Two AA cells lie side by side, pointing opposite ways, 16 mm apart. This part joins the plus of one to the minus of the other and carries up to 0.9 A. It is pushed by hand into two slots in an ABS battery bay and must stay there. Measure from the slots' closed end, in mm: cell axes at 7.5, open mouth at 16, where a door closes. Each slot is 9.0 wide and 0.4 thick at the closed end, 9.3 and 0.7 at the mouth. The wall between the slots stops at 10.2. The minus cell has a coil spring soldered to this part, 5.5 outside, of 0.5 wire, pressing with up to 5.9 N. On the plus side, moulded lips stop the cell's shoulder 1.3 short of the slot's plate; the pip may stand out only 1.0 and must still touch, while a reversed cell's flat end must not. We use 120,000 a year.

At 120,000 a year a progressive die is the cheap way, and steel is good enough as a conductor: a bridge of 0.3 by 4.6 mm and 16 mm long has about 1.5 milliohms, or 1.4 mV at 0.9 A. The strip is DC01, nickel plated against rust and for soldering.

The blank is a U. Two legs, 8.8 mm wide, fill the slots, and the bridge joins them below the wall, with 0.8 mm to spare. The part is 15.6 mm tall, so it clears the door by 0.4 mm. A tooth on each outer edge bites 0.15 mm into the plastic and holds it.

Each leg has an embossed stud, 0.7 mm high. A flat plate would miss a 1.0 mm pip by 0.3 mm; the stud reaches it, yet stays about 0.6 mm short of a reversed cell. On the minus side the same stud, 4.4 mm at its base, centres the spring's 4.5 mm bore.

The part in build123d (millimetres):

```python
"""Double contact."""

import math
from build123d import *

def tan(angle):
    return math.tan(math.radians(angle))


RIB = 1.2
RIB_DRAFT = 0.5
CELL_PITCH = 16
CELL_Z = 30.5
BAY_ROOF = 38
STRIP, CONTACT_HEIGHT, CONTACT_BARB, CONTACT_BITE, STUD_D, STUD_HEIGHT = 0.3, 15.6, 0.3, 0.15, 3, 0.7
LIP_GAP, CONTACT_BRIDGE = 6.6, 4.6  # a spring or a pip passes between the lips; they keep a flat end 0.6 off the plus stud
LUG, LUG_HOLE_D = (5, 3.4), 1.5
CONTACT_WIDTH = LIP_GAP + 2 * RIB
CONTACT_Z = BAY_ROOF - CONTACT_HEIGHT
ON_BASE = (Align.CENTER, Align.CENTER, Align.MIN)


def contact_blank(cells):
    """The flat outline of a contact: X runs up the slot, from the part's edge near the mouth to the closed end at X = 15.6. A single one has a solder lug, a double one two legs on a bridge."""
    half = (CONTACT_WIDTH + (cells - 1) * CELL_PITCH) / 2
    tooth = half + (CONTACT_HEIGHT - 4) * tan(RIB_DRAFT) + CONTACT_BITE
    side = [(0, half - CONTACT_BARB), (3, half - CONTACT_BARB), (3, tooth), (4, tooth), (6, half - 0.1), (CONTACT_HEIGHT - 0.6, half - 0.1), (CONTACT_HEIGHT, half - 0.7)]
    if cells == 1:
        side += [(CONTACT_HEIGHT, LUG[1] / 2), (CONTACT_HEIGHT + LUG[0] - 0.6, LUG[1] / 2), (CONTACT_HEIGHT + LUG[0], LUG[1] / 2 - 0.6)]
    else:
        inside = half - CONTACT_WIDTH + 0.1
        side += [(CONTACT_HEIGHT, inside + 0.6), (CONTACT_HEIGHT - 0.6, inside), (CONTACT_BRIDGE + 0.6, inside), (CONTACT_BRIDGE, inside - 0.6)]
    return [(x, -y) for x, y in side] + side[::-1]


def contact_hole(cells):
    """The wire's hole in the lug, or the pilot hole in the bridge."""
    return (CONTACT_HEIGHT + LUG[0] - LUG[1] / 2 if cells == 1 else CONTACT_BRIDGE / 2), 0


def stud_places(cells):
    return [(CELL_Z - CONTACT_Z, (k - (cells - 1) / 2) * CELL_PITCH) for k in range(cells)]


cells = 2

with BuildPart() as plate:
    with BuildSketch():
        Polygon(*contact_blank(cells), align=None)
        with Locations(contact_hole(cells)):
            Circle(LUG_HOLE_D / 2, mode=Mode.SUBTRACT)
    extrude(amount=STRIP)
    for z, mode in ((STRIP, Mode.ADD), (0, Mode.SUBTRACT)):
        with Locations(*[(*at, z) for at in stud_places(cells)]):
            Cone(STUD_D / 2 + STUD_HEIGHT, STUD_D / 2, STUD_HEIGHT, align=ON_BASE, mode=mode)

result = plate.part
```
